- It turns the crank's motion into the swing of a walking toy's left leg, 6° each way at 1.1 Hz, and carries that leg.
- Datum: x left from the middle, y backward, z up from the floor. Axes along x, given as (y, z).
- Hip rod: steel, 5 mm, at (8, 170), ending at x = 32.
- Eccentric: acetal, 13 mm, x 12.7 to 15.3, circling (3, 198) with a throw of 3 mm; up to 40 N.
- Thigh socket, x 20 to 32.7: holes of 9.1 mm at (8, 170) and 5.3 mm at (2, 168), joined by a 4.9 mm slot, all measured at the bottom, x = 32.7, and widening by 0.6° a side toward the mouth. A 2.6 × 8 tapping screw enters from the left at (2, 168).
- Arm link: eye 5.15 mm at (-9, 185), x 15.5 to 18.7, kept on by a washer-head screw 2.6 × 6.
- Gearbox face at x = 12.5; a body wall at 15.75 must keep the lever on its rod.
- Sideways pull: 50 N at the floor.
- 100,000 a year, greased.

Everything here joins in one PA6 moulding: nylon is tough under a child's pull and runs well against acetal and steel.

The plate is 2.5 mm thick, x 12.8 to 15.3, with 0.3 mm to the gearbox and 0.45 to the body wall. Its slot is 13.2 mm wide and 19.8 long and points at the hip, so the eccentric can rise and fall while it pushes the lever over. The thinner side wall is 2.9 mm. As a beam built in over the whole slot it sees 40 × 19.8/8/3.5 mm³ = 28 MPa.

A 9 mm spigot and a 5.2 mm one, joined by a web, fill the thigh's socket down to x = 32.7. The pair stops the leg from turning on the lever. The large one is bored for the rod, tapering from 5.5 to 5.1 mm so that the core pin draws; the small one takes the hip screw.

A 5 mm pin with its own pilot hole carries the arm link.

The part in build123d (millimetres):

```python
"""Left leg lever."""

import functools
import math
from build123d import *

DRAFT = 1.5
RIB_DRAFT = 0.6
PILOT_D = 2.15
LEG_X = 34
HIP = (8, 170)
CRANK, THROW, ECCENTRIC_D = (3, 198), 3, 13
LEVER_PIN = (-9, 185)
HIP_ROD_D = 5
LEVER_X = (12.8, 15.3)
LINK_X = (15.5, 18.7)
LINK_PIN_D = 5
HIP_SCREW = (2, 168)
FRONT, BACK, LEFT, RIGHT, UP, DOWN = (Vector(v) for v in ((0, -1, 0), (0, 1, 0), (1, 0, 0), (-1, 0, 0), (0, 0, 1), (0, 0, -1)))


def tan(degrees):
    return math.tan(math.radians(degrees))


def polar(centre, radius, degrees):
    return centre[0] + radius * math.cos(math.radians(degrees)), centre[1] + radius * math.sin(math.radians(degrees))


def spot(way, u, v, w):
    return Vector(way.X * w, u, v) if way.X else Vector(u, way.Y * w, v) if way.Y else Vector(u, v, way.Z * w)


def stroke(a, b, width):
    way = math.degrees(math.atan2(b[1] - a[1], b[0] - a[0]))
    return [polar(p, width / 2, way + turn) for p, turn in ((a, -90), (b, -90), (b, 90), (a, 90))]


def slope(w, u=0, per_u=0, v=0, per_v=0):
    """A slanted level: w at (u, v)."""
    return lambda a, b: w + (a - u) * per_u + (b - v) * per_v


def inset(outline, by):
    sense = math.copysign(1, sum(a[0] * b[1] - a[1] * b[0] for a, b in zip(outline, outline[1:] + outline[:1])))
    normals = [(sense * (a[1] - b[1]) / math.dist(a, b), sense * (b[0] - a[0]) / math.dist(a, b)) for a, b in zip(outline, outline[1:] + outline[:1])]
    return [tuple(p[k] + by * (m[k] + n[k]) / (1 + m[0] * n[0] + m[1] * n[1]) for k in (0, 1)) for p, m, n in zip(outline, normals[-1:] + normals, normals)]


def blends(lengths, radii):
    """A polygon as straights and rounded corners; each point is (side, share of that side)."""
    count, shares, out = len(lengths), [], []
    for k, length in enumerate(lengths):
        a, b = (min(r / length, 1) for r in (radii[k], radii[(k + 1) % len(radii)]))
        shares.append((a / (a + b),) * 2 if a + b > 0.85 else (a, 1 - b))
    for k, (a, b) in enumerate(shares):
        if radii[k]:
            out.append([((k - 1) % count, shares[k - 1][1]), (k, 0), (k, a)])
        if b > a:
            out.append([(k, a), (k, b)])
    return out


def hull(net, across, along, seam=False):
    """The solid round a cage of rows of points, its corners blended; with seam, the rows are open toward a flat parting."""
    count = len(net[0])
    columns = (0, count - 1) if seam else range(count)
    us = blends([sum((row[(j + 1) % count] - row[j]).length for row in net) / len(net) for j in range(count - seam)], across)
    vs = blends([sum((b[j] - a[j]).length for j in columns) / len(columns) for a, b in zip(net, net[1:])], along)

    @functools.cache
    def at(v, u):
        a, b = (row[u[0]] * (1 - u[1]) + row[(u[0] + 1) % count] * u[1] for row in net[v[0]:v[0] + 2])
        return a * (1 - v[1]) + b * v[1]

    def edge(points):
        return Edge.make_line(*points) if len(points) == 2 else Edge.make_bezier(*points)

    faces = []
    for sv in vs:
        for su in us:
            p = [[at(v, u) for u in su] for v in sv]
            flat = len(su) == len(sv) == 2 and abs((p[0][1] - p[0][0]).cross(p[1][0] - p[0][0]).normalized().dot(p[1][1] - p[0][0])) < 1e-8
            faces.append(Face(Wire.make_polygon(p[0] + p[1][::-1])) if flat else Face.make_bezier_surface(p))
    ends = [[edge([at(v, us[0][0]), at(v, us[-1][-1])])] if seam else [] for v in (vs[0][0], vs[-1][-1])]
    faces += [Face(Wire([edge([at(v, u) for u in su]) for su in us] + end)) for v, end in zip((vs[0][0], vs[-1][-1]), ends)]
    if seam:
        faces.append(Face(Wire([edge([at(v, u) for v in sv]) for u in (us[0][0], us[-1][-1]) for sv in vs] + ends[0] + ends[1])))
    return Solid(Shell(faces))


def stack(way, levels, corner=0, edge=0, wall=0, draft=DRAFT):
    """A body through levels (w, outline, blend) along the pull; a number for an outline sets the last one in by so much. With wall: the room inside."""
    net, blend, drop = [], [], 0
    for k, (w, shape, *r) in enumerate(levels):
        outline = shape if isinstance(shape, list) else inset(outline, shape)
        level = w if callable(w) else slope(w)
        height = sum(level(*p) for p in outline) / len(outline)
        foot = height if k == 0 else foot
        drop = 0 if not wall else wall if k else 1
        points = inset(outline, 0.9 * wall + (height - foot) * tan(draft))
        net.append([spot(way, *p, level(*p) - drop) for p in points])
        blend.append(r[0] if r else 0)
    if edge and not wall:
        net.append([spot(way, *p, level(*p)) for p in inset(points, edge)])
        blend[-1:] = edge * 1.5, 0
    return hull(net, list(corner) if isinstance(corner, (list, tuple)) else [corner] * len(outline), blend)


def slab(way, outline, w0, w1, corner=0, edge=0, draft=DRAFT):
    return stack(way, [(w0, outline), (w1, 0)], corner, edge, draft=draft)


def post(way, at, d, w0, w1, draft=0):
    """A round along the pull, of diameter d at w0; it narrows toward w1 by the draft."""
    plane = Plane(spot(way, *at, w0), z_dir=way * math.copysign(1, w1 - w0))
    return Solid.make_cone(d / 2, d / 2 - abs(w1 - w0) * tan(draft), abs(w1 - w0), plane) if draft else Solid.make_cylinder(d / 2, abs(w1 - w0), plane)


def cut(shapes):
    add(shapes, mode=Mode.SUBTRACT)


SPIGOT_ROD_D = 9
SPIGOT_SCREW_D = 5.2
HIP_FLOOR = 1.3


def spigot_pair(way, grow, w0, w1, draft=0):
    return [post(way, HIP, SPIGOT_ROD_D + grow, w0, w1, draft), post(way, HIP_SCREW, SPIGOT_SCREW_D + grow, w0, w1, draft), slab(way, stroke(HIP, HIP_SCREW, 4.8 + grow), w0, w1, draft=draft)]


GATE_PIT_D = 3.6
GATE_PIT = 0.6
LEVER_GATE = (6.5, 181)


def bar(a, b, width):
    """The outline of a bar with round ends about a and b."""
    way = math.degrees(math.atan2(b[1] - a[1], b[0] - a[0]))
    ends = [[polar(p, width / 2, way + turn + t) for t in (-90, 0, 90)] for p, turn in ((b, 0), (a, 180))]
    return Face(Wire([*(Edge.make_three_point_arc(*e) for e in ends), Edge.make_line(ends[0][2], ends[1][0]), Edge.make_line(ends[1][2], ends[0][0])]))


SLOT_WAY = math.degrees(math.atan2(CRANK[1] - HIP[1], CRANK[0] - HIP[0]))
PIN_END_X = LINK_X[1] + 0.2


def link_pin(way, at):
    return post(way, at, LINK_PIN_D + 0.03, LEVER_X[1] - 0.1, PIN_END_X, 0.55)


def lever_bores():
    """The rod's bore, cored from within; the screws' pilots, cored from without."""
    tip = LEG_X - HIP_FLOOR
    return [post(LEFT, HIP, HIP_ROD_D + 0.53, LEVER_X[0] - 1, tip + 0.5, 0.55)], [post(LEFT, HIP_SCREW, PILOT_D + 0.05, tip + 0.5, LEVER_X[0] + 1.5, 0.55), post(LEFT, LEVER_PIN, PILOT_D, PIN_END_X + 1, LEVER_X[0] - 1, 0.55)]


@functools.cache
def make_left_leg_lever():
    ends = [polar(CRANK, reach, SLOT_WAY) for reach in (-THROW - 0.3, THROW + 0.3)]
    with BuildPart() as lever:
        with BuildSketch(Plane.YZ.offset(LEVER_X[0])):
            add([bar(HIP, ends[0], 15), bar(*ends, ECCENTRIC_D + 6), bar(*(polar(p, 1.5, SLOT_WAY + 90) for p in ends), ECCENTRIC_D + 6), bar(polar(HIP, 12, SLOT_WAY), LEVER_PIN, 8)])
            with Locations(HIP):
                Circle(8.5)
            with Locations(HIP_SCREW):
                Circle(3.6)
            add(bar(*ends, ECCENTRIC_D + 0.2), mode=Mode.SUBTRACT)
        extrude(amount=LEVER_X[1] - LEVER_X[0])
        add([*spigot_pair(RIGHT, 0, HIP_FLOOR - LEG_X, 0.1 - LEVER_X[1], -RIB_DRAFT), link_pin(LEFT, LEVER_PIN)])
        cut([*(hole for holes in lever_bores() for hole in holes), post(LEFT, LEVER_GATE, GATE_PIT_D, LEVER_X[0], LEVER_X[0] + GATE_PIT, 10)])
    return lever.part.clean()


result = make_left_leg_lever()
```
